- First step of a two-stroke corkscrew; it also lifts crown caps.
- Datum: head rivet axis and middle plane; folded, x runs along the lever, y toward the handle.
- It turns freely on a 4 mm collar on each side. Each collar starts 4.15 mm from the middle plane, is 0.6 mm long and then widens at 90° to 4.8 mm.
- A long lever lies between its sides: eyes 8.3 mm over their outsides, arms 11.1 mm from x = 12.5 to 37, from where they widen to 13.9 mm at about x = 40, lower edges at about y = -4.4 to -2.5. Its back starts at x = 45, inner face at y = -11.4.
- A thumb pushes this lever 13° toward the bottle; a spring of about 2 N returns it. The spring's 11.5 mm bar must stay caught between the sides.
- The step holds the rivet 38 mm from the rim, under 400 N.
- Caps: 32 mm over the skirt.
- Width: 16 mm at most. 100,000 a year, in wet use.

Three jobs meet in one piece: prop, push button and cap hook. A folded channel of 1 mm 420 stainless sheet, hardened, does them without a joint.

The sides are 11.9 mm apart inside, which clears the arms by 0.4 mm each, and still by 0.2 mm at the rear ends, where the arms begin to widen. It also keeps the spring's bar in place. Their rear ends, at about x = 38, are the step. Pushed in, the back meets the arms after 13°, and the step has moved 8.6 mm.

In front the sides step inward to the ears. The 4.2 mm holes run on the collars with 0.2 mm of play and are countersunk to 5.2 mm, so the collars' cones lie sunk and hold the ears on.

A tongue 8 mm wide leaves the back, forms a loop 3.8 mm proud for the thumb, and ends inside the long lever's back, which stops the return. The back's front edge is hollowed to 16 mm radius for the cap. A plain arrow in the engraved grip shows the way to push.

The model, in CadQuery:

```python
"""Short lever."""

from math import asin, cos, hypot, radians, sin
import cadquery as cq

SLOT = 2.5  # between the handle's two liners
LINER_T = 1.2
SCALE_T = 4.5
SHEET = 1.0  # both levers
PLAY = 0.1
CORE = SLOT / 2 + LINER_T
MID = CORE + SCALE_T  # half the thickness over scales and levers
WAVE_GAP = 0.7
EYE_Z = CORE + WAVE_GAP  # inner face of the long lever's eyes
HEAD_GRIP = EYE_Z + SHEET  # the head rivet's flange and shoulder hold the eyes at this
EAR_Z = HEAD_GRIP + PLAY  # inner face of the short lever's ears, which turn free
WALL_Z = MID - SHEET  # inner face of both channels
HEAD_COLLAR_D = 4.0  # the ear turns on this collar
SINK = 0.5  # depth of the ears' 90 degree countersinks
BEND_R = 1.5
LEVER_BACK = -12.4
FOLD_Y, FOLD_Z = LEVER_BACK + SHEET + BEND_R, MID - SHEET - BEND_R  # axis of the fold
EAR_HOLE = HEAD_COLLAR_D + 2 * PLAY
EAR_SINK_D = EAR_HOLE + 2 * SINK
SHORT_SIDE = [(14, FOLD_Y, 0), (14.2, -3.8, 3), (-4.8, -7.1, 5), (-4.8, 5.2, 5), (9, 2.8, 20), (38.2, 2.8, 1.2), (35.6, FOLD_Y, 0)]
SHORT_BACK, SHORT_JOGGLES = (12.4, 35.4), [(6.5, EAR_Z), (11, WALL_Z)]  # x and the inner face's z at each bend
CAP_R = 16  # the hook fits the 32 mm skirt of a 26 mm crown cap
TONGUE_W = 8
TONGUE_Y = LEVER_BACK + SHEET / 2
TONGUE = [(SHORT_BACK[1], TONGUE_Y, 0), (36.5, TONGUE_Y, BEND_R + SHEET / 2), (41, -17.7, BEND_R + SHEET / 2),
          (43.6, TONGUE_Y + SHEET, BEND_R + SHEET / 2), (47.5, TONGUE_Y + SHEET, 0)]
DIAMOND, GROOVE_W, GROOVE_DEPTH = (1.4, 2.0), 0.3, 0.15
GRIP_Y, GRIP_Z = FOLD_Y + 0.2, FOLD_Z - 0.2  # the fields end short of the fold
SHORT_GRIP = [(15.1, GRIP_Y, 1), (15.1, -5.9, 2), (12.5, -3.9, 1), (12.5, 1.8, 1), (36.3, 1.8, 1), (34.2, GRIP_Y, 1.2)]
SHORT_BACK_GRIP = [(14.1, -GRIP_Z, 1), (14.1, GRIP_Z, 1), (33.7, GRIP_Z, 1), (33.7, -GRIP_Z, 1)]
ARROW_X = 24.9
ARROW = [(ARROW_X + x, y, 0) for x, y in [(0, -1.5), (3.6, -4.6), (1.1, -4.6), (1.1, -7.7), (-1.1, -7.7), (-1.1, -4.6), (-3.6, -4.6)]]
SIDE_PLANE, BACK_PLANE = cq.Location((0, 0, MID)), cq.Location((0, LEVER_BACK, 0), (1, 0, 0), 90)


def outline(corners):
    """A face with these rounded corners."""
    points = [cq.Vector(x, y, 0) for x, y, r in corners]
    face = cq.Face.makeFromWires(cq.Wire.makePolygon(points, close=True))
    for point, (x, y, r) in zip(points, corners):
        if r:
            corner = min(face.Vertices(), key=lambda v: (v.Center() - point).Length)
            face = face.fillet2D(r, [corner])
    return face


def beside(corners, d):
    """The inner corners of a line, moved by d to its left, with radii to match."""
    moved = []
    for (ax, ay, _), (x, y, r), (bx, by, _) in zip(corners, corners[1:], corners[2:]):
        u = cq.Vector(x - ax, y - ay, 0).normalized()
        v = cq.Vector(bx - x, by - y, 0).normalized()
        turn, miter = u.cross(v).z, d / (1 + u.dot(v))
        if turn:
            r = max(r - d if turn > 0 else r + d, 0)
        moved.append((x - miter * (u.y + v.y), y + miter * (u.x + v.x), r))
    return moved


def grown(corners, d):
    """The outline of these clockwise corners, grown by d."""
    return outline(beside([corners[-1], *corners, corners[0]], d))


def strip(corners):
    """The section of lever sheet that is bent along this middle line, whose ends run along x."""
    (x0, y0, _), (x1, y1, _) = corners[0], corners[-1]
    line = [(x0 - 1, y0, 0), *corners, (x1 + 1, y1, 0)]
    return outline(beside(line, SHEET / 2) + beside(line, -SHEET / 2)[::-1])


def joggled(joggles):
    """The middle line of a lever's side, from its hole out to the channel."""
    line = [(x, z + SHEET / 2, BEND_R + SHEET / 2) for x, z in joggles]
    return [(-10, line[0][1], 0), *line, (70, line[-1][1], 0)]


def lattice(field):
    """The diamonds' grooves, drawn right across a field."""
    box, (dx, dy) = field.BoundingBox(), DIAMOND
    rise = box.ylen / 2 + 1
    count = int((box.xlen / 2 + rise * dx / dy) / dx)
    w = GROOVE_W / 2 * hypot(dx, dy) / dy  # half a groove's width, along x
    low, high = box.center.y - rise, box.center.y + rise
    bars = []
    for way in (1, -1):
        lean = way * rise * dx / dy
        for k in range(-count, count + 1):
            x = box.center.x + k * dx
            bars.append(outline([(x - lean - w, low, 0), (x - lean + w, low, 0), (x + lean + w, high, 0), (x + lean - w, high, 0)]))
    return bars


def grip(border, plain=None):
    """The grooves of a diamond field: its border, the lattice, and the rim of a plain patch."""
    cuts, patches = lattice(outline(border)), []
    if plain:
        cuts.append(grown(plain, GROOVE_W / 2))
        patches.append(grown(plain, -GROOVE_W / 2).outerWire())
    lands = grown(border, -GROOVE_W / 2).cut(*cuts)
    return cq.Face.makeFromWires(
        grown(border, GROOVE_W / 2).outerWire(),
        [land.outerWire() for land in lands.Faces() if land.Area() > 0.03] + patches,
    )


def channel(side, back, joggles):
    """A lever's two joggled sides, folded up from its back."""
    sheet = cq.Solid.extrudeLinear(strip(joggled(joggles)).moved(BACK_PLANE), cq.Vector(0, -2 * LEVER_BACK, 0))
    half = (
        cq.Workplane(obj=sheet)
        .intersect(cq.Workplane(obj=cq.Solid.extrudeLinear(outline(side), cq.Vector(0, 0, MID + 1))))
        .copyWorkplane(cq.Workplane("XY", origin=(0, 0, EAR_Z + SHEET)))
        .cskHole(EAR_HOLE, EAR_SINK_D, 90)
    )

    sections = []
    for k in range(7):
        front, rear = [a[0] + (b - a[0]) * k / 6 for a, b in zip((side[0], side[-1]), back)]
        plane = cq.Plane((0, FOLD_Y, FOLD_Z), (1, 0, 0), (0, -cos(radians(15 * k)), -sin(radians(15 * k))))
        sections.append(
            cq.Workplane(plane)
            .moveTo(front, BEND_R / 2)
            .rect(rear - front, SHEET + BEND_R, centered=False)
            .val()
        )
    fold = (
        cq.Workplane("YZ")
        .center(FOLD_Y, FOLD_Z)
        .circle(BEND_R + SHEET)
        .circle(BEND_R)
        .extrude(back[1] + 10)
        .intersect(cq.Workplane(obj=cq.Solid.makeLoft(sections)))
    )

    floor = cq.Workplane("XY", origin=(back[0], LEVER_BACK, 0)).box(back[1] - back[0], SHEET, FOLD_Z, centered=False)
    return half.union(fold).union(floor).mirror("XY", union=True)


def hook_hollow():
    """The middle of the arc across the front of the short lever's back."""
    return SHORT_BACK[0] - CAP_R * cos(asin(FOLD_Z / CAP_R))


hook = cq.Workplane("XZ", origin=(0, LEVER_BACK, 0)).center(hook_hollow(), 0).circle(CAP_R).extrude(-SHEET)
tongue = cq.Solid.extrudeLinear(
    strip(TONGUE).moved(cq.Location((0, 0, -TONGUE_W / 2))), cq.Vector(0, 0, TONGUE_W)
)
side_grooves = cq.Solid.extrudeLinear(grip(SHORT_GRIP, ARROW).moved(SIDE_PLANE), cq.Vector(0, 0, -GROOVE_DEPTH))
back_grooves = cq.Solid.extrudeLinear(grip(SHORT_BACK_GRIP).moved(BACK_PLANE), cq.Vector(0, GROOVE_DEPTH, 0))

result = (
    channel(SHORT_SIDE, SHORT_BACK, SHORT_JOGGLES)
    .cut(hook)
    .union(cq.Workplane(obj=tongue))
    .cut(cq.Workplane(obj=side_grooves))
    .cut(cq.Workplane(obj=side_grooves.mirror("XY")))
    .cut(cq.Workplane(obj=back_grooves))
)
```
